This is the last link of a robot's fingers and thumbs; one shape serves all ten digits, so 50 a year.

Origin on its hinge pin, x toward the tip, z toward the nail side. The pin is 2 mm thick, lies across the finger and is held fast in the previous link's tongue, which is 6.2 mm wide. The tongue reaches 5.5 mm past the pin, round on the palm side and square at the back; on either side of it the previous link's body ends 5.75 mm before the pin. The tip turns freely on it, 0 to 60° toward the palm, and has to stop when straight.

A 0.5 mm braided tendon arrives under the pin at z = −2.75 and bends the tip; it can pull 70 N. A 1.2 mm elastic cord arrives over the pin at z = 3.1 and straightens it with 4 N. Both end in this piece. Students must be able to tie and re-tie them with the finger assembled.

The previous link is 15 mm wide and 11 deep, and the outlines should run on. The tip should end about 27 mm from the pin, like a human one, with nothing sharp.

Tying is what shapes this piece. Two 4 mm holes go right through from pad to nail side, at x = 11.5 and 19.5. Between them stays a bridge 4 mm long, and tendon and cord are both tied round it. The knots lie in the open holes, where fingers and tweezers reach them, and a covered passage above and below the bridge keeps the lines inside the tip.

From the pin to the first hole a slot 3.2 mm wide guides both lines. The fork has a gap of 6.7 mm for the 6.2 mm tongue, and 2.2 mm eyes, drilled to size, that turn on the pin. Its square back corner meets the end of the previous link's body, and the tongue's own back corner meets the bottom of the gap. With 0.25 mm of play at each, they stop the joint less than 3° past straight.

The body continues the 15 × 11 section and ends 26.9 mm from the pin, with 4 mm radii at the end. It is printed in PETG on its back, so the layers run along the finger and the tendon pulls along them.

CAD program (build123d, mm):

```python
"""Fingertip."""

from build123d import *

FINGER_W = 15
FINGER_T = 11
FINGER_R = 2.5
TONGUE_W, JOINT_PLAY, GROOVE_W, HUB_R = 6.2, 0.25, 3.2, 2.5
JOINT_GAP = FINGER_T / 2 + JOINT_PLAY
PIN_EYE = 2.2
TENDON_D = 0.5
CORD_D = 1.2
TENDON_OFF, CORD_OFF = HUB_R + TENDON_D / 2, HUB_R + CORD_D / 2
CORE_ROOF = CORD_OFF + 0.8
TIP_L = 27
TIP_HOLES = (11.5, 19.5)
TIP_HOLE = 4
CUT = Mode.SUBTRACT
X = Vector(1, 0, 0)
Y = Vector(0, 1, 0)


def frame(origin, z, x):
    return Location(Plane(origin, x_dir=x, z_dir=z))


def slab(xs, ys, zs, mode=Mode.ADD):
    """A block between limits."""
    with Locations((min(xs), min(ys), min(zs))):
        Box(*(max(v) - min(v) for v in (xs, ys, zs)), align=Align.MIN, mode=mode)


def finger_bar(x0, x1):
    with BuildPart() as bar:
        with BuildSketch(Plane.YZ.offset(x0)) as outline:
            Rectangle(FINGER_W, FINGER_T)
            chamfer(outline.vertices().group_by(Axis.Y)[-1], 1)
            fillet(outline.vertices().group_by(Axis.Y)[0], FINGER_R)
        extrude(amount=x1 - x0)
    return bar.part


def cut_fork_end():
    """The near end of a segment: two cheeks that turn on the pin."""
    half = FINGER_T / 2
    with BuildSketch(Plane.XZ) as corner:
        Rectangle(FINGER_T, FINGER_T, align=Align.MAX)
        Circle(half, mode=CUT)
    extrude(corner.sketch, amount=FINGER_W, both=True, mode=CUT)
    slab((-FINGER_T, JOINT_GAP), (-TONGUE_W / 2 - JOINT_PLAY, TONGUE_W / 2 + JOINT_PLAY), (-half, half), CUT)
    with Locations(frame((0, 0, 0), Y, X)):
        Hole(PIN_EYE / 2)


def cut_core(x0, x1, top=CORE_ROOF):
    """The way of tendons and cord; a tendon that bends a joint bears on its floor."""
    slab((x0, x1), (-GROOVE_W / 2, GROOVE_W / 2), (-TENDON_OFF - TENDON_D / 2, top), CUT)


with BuildPart() as tip:
    add(finger_bar(-FINGER_T / 2, TIP_L))
    for plane, width, radius in ((Plane.XY, FINGER_W + 0.2, 4), (Plane.XZ.shift_origin((0, 0, 1)), FINGER_T + 2.2, 4)):
        with BuildSketch(plane):
            RectangleRounded(2 * TIP_L - 0.2, width, radius)
        extrude(amount=FINGER_W, both=True, mode=Mode.INTERSECT)
    cut_fork_end()
    cut_core(0, TIP_HOLES[0])
    for zs in ((-TENDON_OFF - TENDON_D / 2, -1.5), (CORE_ROOF - 2, CORE_ROOF)):
        slab(TIP_HOLES, (-GROOVE_W / 2, GROOVE_W / 2), zs, CUT)
    with Locations(*[(x, 0) for x in TIP_HOLES]):
        Hole(TIP_HOLE / 2)  # tendon and cord are tied round the bridge between these

result = tip.part
```
